We need the housing of a small synchronous motor, 500,000 a year. It also carries the magnetic flux. Heights run inward from the open rim; x points to a mounting ear.

- Magnet: 24 mm across, heights 10.85-19.25. Five pole faces, 0.4 mm off it, at 84, 156, 228, 284 and 356 degrees.
- Opposite pole plate: 48.84 across, inner face at 10.1, in firm contact all round.
- Coil body: bore 27.66, outside 46, ends at 20.0; peg 2.4 at (17.9, -6.5); lead guide 8 by 5.6 at (0, 20.8), passing out.
- Axle: 2 mm, central, shoulder at 19.4; its 3 by 0.4 head stays below the outer face.
- Label: 44.6 across, glued to the outer face; it covers any openings there except the lead guide's.
- Cover: 48.6 across, 0.8 thick, outer face at 0.8, held for good. Ears 13.6 wide on ±x at 0-0.8; tabs 15.2 wide on ±y at 0.8-1.6, out to radius 25.
- Screw heads: 8 mm, one on each ear, at any of (±29, ±3.2).

Flux, five poles and a closed housing in one piece suggest drawn steel: 0.8 mm DC01, zinc-plated. The screw heads reach in to radius 25.18, so the wall is 25 mm in radius, 25.1 near the ears.

Ironing the lower wall to 0.6 mm leaves a 0.2 mm step at height 10.1. The pole plate presses in and stops there. The claws are lanced from the floor only after the wall is finished, since an opened floor would stretch in the draw. They taper from 6 to 4 mm and stand 7.8 mm high, which keeps their tips 2.1 mm from the opposite plate.

A dimple 0.6 mm deep sinks the axle's head. The window leaves 0.3 mm round the lead guide. Notches take ears and tabs, and four rim fingers, 2.2 mm wide, bend 0.7 mm over the cover. They end 0.2 mm inside the rim plane, clear of the bracket.

CAD program (CadQuery, mm):

```python
"""Cup. Its fingers are bent over the cover at their full thickness."""

from math import cos, pi, radians, sin, tan
import cadquery as cq

SHEET = 0.8
CAN_R, CAN_H, CAN_CORNER = 25, 20.8, 2.5
TAPER, FLARE = 0.1, 0.2  # the wall opens from the pole plate's seat to the rim, and the rim flares
STEP = 0.2  # the wall is ironed so much thinner round the gears, and the pole plate seats on the step
JOGGLE = 0.8  # brings the ears level with the rim
NOTCH_H = JOGGLE + SHEET
STAKE_W, STAKE_ANGLE = 2.2, 45
STAKE_LAP = 0.7
DIMPLE_R, DIMPLE_H = 2, 0.6  # sinks the centre pin's head under the label
EAR_SPAN = 65
EAR_W = 13.6
TAB_W = 15.2
NOTCH_RELIEF = 0.8
COVER_PLAY = 0.4
SHAFT_OUT = 16
BUSH_H = 4.5
PLATE_T = 1
INDEX_D, INDEX_R, INDEX_ANGLE = 2.5, 19, -20  # the bobbin's pegs key the plate to the cup here
POLES, AIR_GAP = 10, 0.4
CLAW_ROOT, CLAW_TIP, CLAW_H, CLAW_BEND, K_FACTOR = 6, 4, 7.8, 0.5, 0.38
NO_CLAW, LAGGING, LAG = 264, 4, 16  # the four claws after the empty place lag: little detent is left, and it parks the rotor off dead centre
GUIDE = (8, 5.6)
GUIDE_Y = 20.8
GUIDE_CORNER = 0.8
WINDOW_PLAY = 0.3
MAGNET_R = 12
PIN_D = 2
GEAR_ROOM = 7.5
Z_COVER = SHAFT_OUT + BUSH_H
Z_RIM = Z_COVER - JOGGLE
Z_GEARS = Z_COVER + SHEET
Z_PLATE = Z_GEARS + GEAR_ROOM
Z_STEP = Z_PLATE + PLATE_T
RIM_T = SHEET - STEP
MOUTH_R = CAN_R + TAPER - RIM_T
COVER_R = MOUTH_R - COVER_PLAY / 2
CLAW_R = MAGNET_R + AIR_GAP
CLAWS = [NO_CLAW + n * 360 / POLES - LAG * (n <= LAGGING) for n in range(1, POLES)]  # the cup's and the plate's in turn
WINDOW = (GUIDE[0] + 2 * WINDOW_PLAY, GUIDE[1] + 2 * WINDOW_PLAY)


def polar(r, angle):
    return r * cos(radians(angle)), r * sin(radians(angle))


INDEX_AT = polar(INDEX_R, INDEX_ANGLE)


def bend_allowance(t):
    return pi / 2 * (CLAW_BEND + K_FACTOR * t)


def claw_flat(t):
    """Outline of a claw before it is bent, from its root along x."""
    bend, tip = bend_allowance(t), bend_allowance(t) + CLAW_H - CLAW_BEND
    side = [(0, CLAW_ROOT / 2), (bend, CLAW_ROOT / 2), (tip, CLAW_TIP / 2)]
    return [(x, -y) for x, y in side] + side[::-1]


def claw_window(t):
    """The opening that a claw leaves."""
    return cq.Workplane("XY").polyline(claw_flat(t)).close().extrude(t)


def claw(t):
    """A tapered claw, bent up from a sheet that lies on z = 0."""
    height = CLAW_H - CLAW_BEND
    upright = (
        cq.Workplane("YZ", origin=(CLAW_BEND, 0, t + CLAW_BEND))
        .polyline([(-CLAW_ROOT / 2, 0), (CLAW_ROOT / 2, 0), (CLAW_TIP / 2, height), (-CLAW_TIP / 2, height)])
        .close()
        .extrude(t)
    )
    middle = CLAW_BEND + t / 2
    bend = (
        cq.Workplane("XY", origin=(middle, 0, t + CLAW_BEND))
        .rect(t, CLAW_ROOT)
        .revolve(90, (-middle, 0, 0), (-middle, 1, 0))
    )
    return upright.union(bend)


def at_root(tool, angle):
    """Hangs a claw or its window from the cup's floor."""
    return (
        tool.rotate((0, 0, 0), (0, 1, 0), 180)
        .translate((CLAW_R + SHEET + CLAW_BEND, 0, CAN_H))
        .rotate((0, 0, 0), (0, 0, 1), angle)
    )


def cup_form(inset):
    """All that a face so far inside the cup's outside encloses."""
    r, top, dimple = CAN_R - inset, CAN_H - inset, DIMPLE_R + inset * tan(pi / 8)
    corner = CAN_CORNER - inset
    return (
        cq.Workplane("XZ")
        .moveTo(0, 0)
        .lineTo(r + TAPER + FLARE, 0)
        .lineTo(r + TAPER, SHEET)
        .lineTo(r, Z_PLATE - Z_RIM)
        .lineTo(r, top - corner)
        .tangentArcPoint((r - corner, top), relative=False)
        .lineTo(dimple + DIMPLE_H, top)
        .lineTo(dimple, top - DIMPLE_H)
        .lineTo(0, top - DIMPLE_H)
        .close()
        .revolve(360, (0, 0, 0), (0, 1, 0))
    )


def cup_room():
    """The cup's inside, with the step."""
    below_step = cq.Workplane("XY").circle(2 * CAN_R).extrude(Z_STEP - Z_RIM)
    return cup_form(RIM_T).intersect(below_step).union(cup_form(SHEET))


def cup_with(finger):
    """The cup with four fingers like this one, slit from its rim."""
    cup = cup_form(0).cut(cup_room())
    for a in CLAWS[0::2]:
        cup = cup.cut(at_root(claw_window(SHEET), a)).union(at_root(claw(SHEET), a))

    holes = (
        cq.Workplane("XY", origin=(0, 0, CAN_H))
        .circle(PIN_D / 2)
        .moveTo(*INDEX_AT)
        .circle(INDEX_D / 2)
        .extrude(-CAN_CORNER)
    )
    guide = (
        cq.Workplane("XY", origin=(0, GUIDE_Y, CAN_H))
        .rect(*WINDOW)
        .extrude(-CAN_CORNER)
        .edges("|Z")
        .fillet(GUIDE_CORNER)
    )
    ears = cq.Workplane("XY").box(EAR_SPAN, EAR_W + COVER_PLAY, SHEET, centered=(True, True, False))

    side = (TAB_W + COVER_PLAY) / 2
    relief = NOTCH_RELIEF / 2
    notches = (
        cq.Workplane("XZ")
        .moveTo(-side, -NOTCH_H)
        .lineTo(side, -NOTCH_H)
        .lineTo(side, NOTCH_H)
        .threePointArc((side - relief, NOTCH_H + relief), (side - NOTCH_RELIEF, NOTCH_H))
        .lineTo(NOTCH_RELIEF - side, NOTCH_H)
        .threePointArc((relief - side, NOTCH_H + relief), (-side, NOTCH_H))
        .close()
        .extrude(EAR_SPAN / 2, both=True)
    )
    cup = cup.cut(holes).cut(guide).cut(ears).cut(notches)

    slit = cq.Workplane("XY", origin=(CAN_R, 0, NOTCH_H / 2)).box(3 * SHEET, STAKE_W, NOTCH_H)
    for a in range(STAKE_ANGLE, 360, 90):
        cup = cup.cut(slit.rotate((0, 0, 0), (0, 0, 1), a))
        cup = cup.union(finger.rotate((0, 0, 0), (0, 0, 1), a))
    return cup


toe, face = COVER_R - STAKE_LAP, JOGGLE - RIM_T
finger = (
    cq.Workplane("XZ")
    .polyline([(toe, face), (COVER_R + RIM_T, face), (MOUTH_R + RIM_T, NOTCH_H), (MOUTH_R, NOTCH_H), (COVER_R, JOGGLE), (toe, JOGGLE)])
    .close()
    .extrude(STAKE_W / 2, both=True)
    .faces("<Z")
    .edges(">X")
    .fillet(RIM_T)
)

result = cup_with(finger)
```
